In the hand of a robot, a short cross shaft carries a mitre gear inside the housing and a spur gear outside it. This part holds the shaft's two bearings, and shaft and part go in together from outside. Distances run outward along the shaft from the tool axis.
- Housing: bore Ø48 from 10 to 57, face at 57 of Ø71, six M5 threads on a 58 mm circle.
- Bearings: two 6202 (15 × 35 × 11), from 31 to 42 and from 52 to 63. A shoulder on the shaft stands between them.
- Mitre gear: hub Ø26, ending at 30.
- Spur gear: Ø88 teeth starting at 69.
- The shaft carries 19 N m at peak, with tooth forces of about 0.5 kN at the spur gear and 1 kN at the mitre, at 3,000 rpm in oil.
- 300 a year.

Both bearings need one straight bore, or the mitre gears run out of line. So I turn the bore, 34.995 mm, and the circlip groove in one setting, in C45.

A lip with a 30 mm hole stops the inner bearing at 31 mm and clears the gear's hub by 2 mm all round. A 35 × 1.5 circlip at 63 mm holds the outer one. With the shaft's shoulder between them, the shaft is fixed both ways.

The outside is 47.98 mm where it enters the housing, which leaves a wall of 6.5 mm round the bearings. A 6 mm flange of nearly 70 mm takes six M5 screws. Their heads end at 68 mm, 1 mm short of the spur gear, and the nose round the circlip stops at the same height. That nose is 46 mm across, so the heads pass beside it, and 4.5 mm of wall is left outside the groove.

The model, in CadQuery:

```python
"""Bearing cartridge."""

import cadquery as cq

LEAD_IN = 1  # chamfer on the outside corners
EDGE_BREAK = 0.5  # chamfer on the cut edges that a hand meets
PLAY = 0.04
CLEARANCE = {3: 3.4, 4: 4.5, 5: 5.5, 6: 6.6, 8: 9, 10: 11, 12: 13.5, 16: 17.5}
B6202 = (15, 35, 11)
B6814 = (70, 90, 10)
HOUSING = {22: 21.98, 28: 27.995, 35: 34.995, 47: 47.008, 55: 54.995, 68: 67.995, 72: 71.976, 90: 89.993}  # the bores of their outer rings: K6; 22, a drawn cup's, is N6; 47 floats in H6; 72 is N7
MITRE_SHIM = (15, 21, 1)
MITRE_BACK = 30
MITRE_SEAT = MITRE_BACK + MITRE_SHIM[2]
TRAIN_FLOOR = 57
CARTRIDGE_D, CARTRIDGE_PILOT, CARTRIDGE_ENDS, CARTRIDGE_TOP = B6814[0], 48, (28, 68), 63
GEAR_BEARINGS_AT = (MITRE_SEAT, 52)

BEARINGS_END = GEAR_BEARINGS_AT[1] + B6202[2]
CARTRIDGE_GROOVE = (37, BEARINGS_END, 1.6)  # DIN 472, 35 x 1.5: diameter, start, width

face = TRAIN_FLOOR
low, high = CARTRIDGE_ENDS

pilot_r = (CARTRIDGE_PILOT - PLAY / 2) / 2
flange_r = (CARTRIDGE_D - PLAY / 2) / 2
top_r = (CARTRIDGE_PILOT - 2) / 2
outside = [
    (pilot_r - LEAD_IN, low),
    (pilot_r, low + LEAD_IN),
    (pilot_r, face),
    (flange_r - LEAD_IN, face),
    (flange_r, face + LEAD_IN),
    (flange_r, CARTRIDGE_TOP - LEAD_IN),
    (flange_r - LEAD_IN, CARTRIDGE_TOP),
    (top_r, CARTRIDGE_TOP),
    (top_r, high - LEAD_IN),
    (top_r - LEAD_IN, high),
]

shoulder_r = (B6202[1] - 5) / 2
seat_r = HOUSING[B6202[1]] / 2
inside = [
    (shoulder_r + EDGE_BREAK, low),
    (shoulder_r, low + EDGE_BREAK),
    (shoulder_r, MITRE_SEAT - EDGE_BREAK),
    (shoulder_r + EDGE_BREAK, MITRE_SEAT),
    (seat_r, MITRE_SEAT),
    (seat_r, high - EDGE_BREAK),
    (seat_r + EDGE_BREAK, high),
]

cartridge = (
    cq.Workplane("XZ")
    .polyline(outside + inside[::-1])
    .close()
    .revolve(360, (0, 0, 0), (0, 1, 0))
)

groove_d, groove_start, groove_width = CARTRIDGE_GROOVE
groove = (
    cq.Workplane("XY", origin=(0, 0, groove_start))
    .circle(groove_d / 2)
    .circle((B6202[1] - 1) / 2)
    .extrude(groove_width)
)

screw_holes = (
    cq.Workplane("XY", origin=(0, 0, CARTRIDGE_TOP))
    .polarArray(29, 30, 360, 6)
    .circle(CLEARANCE[5] / 2)
    .extrude(-(CARTRIDGE_TOP - face + 1))
)

result = cartridge.cut(groove).cut(screw_holes)
```
